- Job: brings a waste outlet of a benchtop liquid sampler to the front, where the user pushes on a hose of 4 mm bore and 6 mm outside.
- Datum: the front face of a drain block, on the outlet's axis. The block has an M8 thread, 12 mm deep, whose first 3 mm are opened to 8.5 mm, and a 4 mm bore behind it.
- The cover's front face lies 26 mm ahead of the datum; at one of the two outlets it curves back by up to 6 mm toward a corner. Its round opening is 16.5 mm across at the narrowest, and the cover slides on over the fitted part.
- A bought hose barb screws in from the front: M6 stud 5 mm long, hexagon 8 mm across flats and 3 mm high, spigot 9 mm long. It must not stand out of the cover.
- Carries water, buffer and mild solvents without pressure.
- 2,000 a year.

The block lies 26 mm behind the cover, too deep for pushing a hose onto a barb there. This part carries the barb forward.

It is turned from 16 mm PP bar. PP stands the liquids, and a mould with two threads wouldn't pay for so small a part at 2,000 a year.

The head is 15.5 mm across, which leaves 0.5 mm all round in the opening. It is 23 mm long, so it ends 3 mm behind the cover's flat front. At the outlet by the corner, one side of its rim shows by about 3 mm. A cup 12.5 mm wide and 12 mm deep surrounds the barb, whose hexagon and spigot are also 12 mm long together: the tip ends level with the rim and is guarded from knocks. The cup leaves about 3 mm round the hose and a wall of 1.5 mm.

The M8 stud is 10 mm long, short of the thread's end, so the head seats on the block. PTFE tape seals it. A 3 mm bore joins both threads.

The model, in OpenSCAD:

```openscad
// Drain port. A cup round the barb for the waste hose; its stud is screwed into the manifold with PTFE tape. z = 0 is the seat.

$fn = 96;
eps = 0.01;

PORT_D = 15.5;
PORT_L = 23;
PORT_CUP = 12;
PORT_CUP_D = 12.5;
PORT_THREAD = 8;
PORT_STUD = 10;
BARB_BORE = 3;
BARB_THREAD = 6;
BARB_PITCH = 1;
BARB_STUD = 5;

// Height of the point of a 140 degree drill.
function point(d) = d / 2 * tan(20);

function tap_drill(d, pitch) = round(20 * (d - pitch)) / 20;

// A blind tapped hole, from its mouth at z = 0 up along z.
module tap(d, depth, pitch) {
    core = tap_drill(d, pitch);
    run_out = 3 * pitch;
    rotate_extrude()
        polygon([
            [0, -eps],
            [d / 2, -eps],
            [d / 2, depth],
            [core / 2, depth],
            [core / 2, depth + run_out],
            [0, depth + run_out + point(core)]
        ]);
}

PORT_PROFILE = [
    [0, PORT_L],
    [PORT_D / 2 - 0.5, PORT_L],
    [PORT_D / 2, PORT_L - 0.5],
    [PORT_D / 2, 0],
    [PORT_THREAD / 2, 0],
    [PORT_THREAD / 2, 1 - PORT_STUD],
    [PORT_THREAD / 2 - 1, -PORT_STUD],
    [0, -PORT_STUD]
];

module port() {
    difference() {
        rotate_extrude()
            polygon(PORT_PROFILE);

        // cup
        translate([0, 0, PORT_L - PORT_CUP])
            cylinder(d = PORT_CUP_D, h = PORT_CUP + eps);

        // thread for the barb
        translate([0, 0, PORT_L])
            mirror([0, 0, 1])
                tap(BARB_THREAD, PORT_CUP + BARB_STUD + 1.5, BARB_PITCH);

        // bore through the stud
        translate([0, 0, -PORT_STUD - eps])
            cylinder(d = BARB_BORE, h = PORT_STUD + 3 + eps);
    }
}

port();
```
